- Dry body of an underwater vehicle for 300 m: 3 MPa outside, air inside. 30 a year.
- Datum: tube axis, z aft from the dome's centre.
- End fittings meet it at z 40 and z 532. Each has a spigot 200.8 mm in diameter and 18 mm long, with a 3.5 mm O-ring 6 mm in from the face, and a face O-ring in a groove from radius 103 to 106.3.
- A water tunnel with 122 mm collars crosses it squarely at z 273, joined to it watertight and for good.
- Fixed to its flanks: thruster pads, 60 mm long, centred at z 321. A thruster may be struck sideways with 1200 N.
- Fixed to its crown: lifting points at z 180 and z 485, 1000 N each.
- Four 6 mm tie rods pass outside at radius 113.5.
- Every kilogram saved spares foam.

The face seals need metal out to radius 106.3 and the rods begin at 110.5, so the outside is 216 mm. 6061-T6 is light, welds well and is sold as thick tube.

The wall is 8 mm from z 196 to z 360, where the holes weaken it and where the thruster pads sit. Between there and the seal lands it is bored out to 5.5 mm, which saves 1.2 kg. Hoop stress there is 3.0 × 108/5.5 = 59 MPa, and the slopes between the two are 3 mm long.

The full wall reaches 77 mm forward of the tunnel's axis, but 87 mm aft, because the pads end at z 351. With 77 mm aft too it would end at z 350, and the pads' aft welds would run on to the 5.5 mm wall. That has (5.5/8)² = 47% of the bending strength, just where a struck thruster bends the tube most. The further 10 mm leave 9 mm of full wall behind the pads for the welds, and cost 0.04 kg.

Each end has a seal land of 201 mm bore, 22 mm deep, which takes the whole spigot. A 20° ramp opens it by 1.3 mm in radius, so that the O-ring is pressed in and not cut.

Tunnel, pads and lifting points are welded on, which pulls a tube out of round. End faces and lands therefore keep spare metal and are cut afterwards, before anodising. The tunnel's holes are 122.3 mm, a close fit for the seams.

The model, in FreeCAD:

```python
"""Pressure tube. Its end faces and seal lands are cut after welding. The faces are masked against anodising, and bond it electrically to the end fittings."""

from math import radians, tan

import FreeCAD as App
import Part
from FreeCAD import Vector

EDGE = 0.5
SEAL_RAMP = tan(radians(20))  # lead-in of a radial O-ring, ISO 3601-2
HULL_R = 108
HULL_BORE = 100
LAND_R = 100.5
LAND_L = 22
RELIEF_R, FULL_WALL, RELIEF_RAMP = 102.5, (196, 360), 3  # the wall keeps its full thickness only round the tunnel and under the thruster pads, whose aft welds lie at 351
HULL_LEAD_IN = 1.3
TUBE_FROM = 40
TUBE_TO = 532
TUNNEL_Y = 273
COLLAR_D = 122
TUNNEL_HOLE_D = COLLAR_D + 0.3


def section(*points):
    """Half a section in (radius, z), to be revolved about z."""
    corners = [Vector(r, 0, z) for r, z in points]
    return Part.Face(Part.makePolygon(corners + corners[:1]))


def tube_wall():
    """The tube's section."""

    def half(face, way):
        pad = FULL_WALL[way < 0]
        return [
            (HULL_R, face + way * EDGE),
            (HULL_R - EDGE, face),
            (LAND_R + HULL_LEAD_IN, face),
            (LAND_R, face + way * HULL_LEAD_IN / SEAL_RAMP),
            (LAND_R, face + way * LAND_L),
            (RELIEF_R, face + way * (LAND_L + RELIEF_RAMP)),
            (RELIEF_R, pad - way * RELIEF_RAMP),
            (HULL_BORE, pad),
        ]

    return section(*half(TUBE_FROM, 1), *half(TUBE_TO, -1)[::-1])


tube = tube_wall().revolve(Vector(0, 0, 0), Vector(0, 0, 1), 360)
tunnel_hole = Part.makeCylinder(TUNNEL_HOLE_D / 2, 3 * HULL_R, Vector(0, -1.5 * HULL_R, TUNNEL_Y), Vector(0, 1, 0))

result = tube.cut(tunnel_hole)
Part.show(result)
```
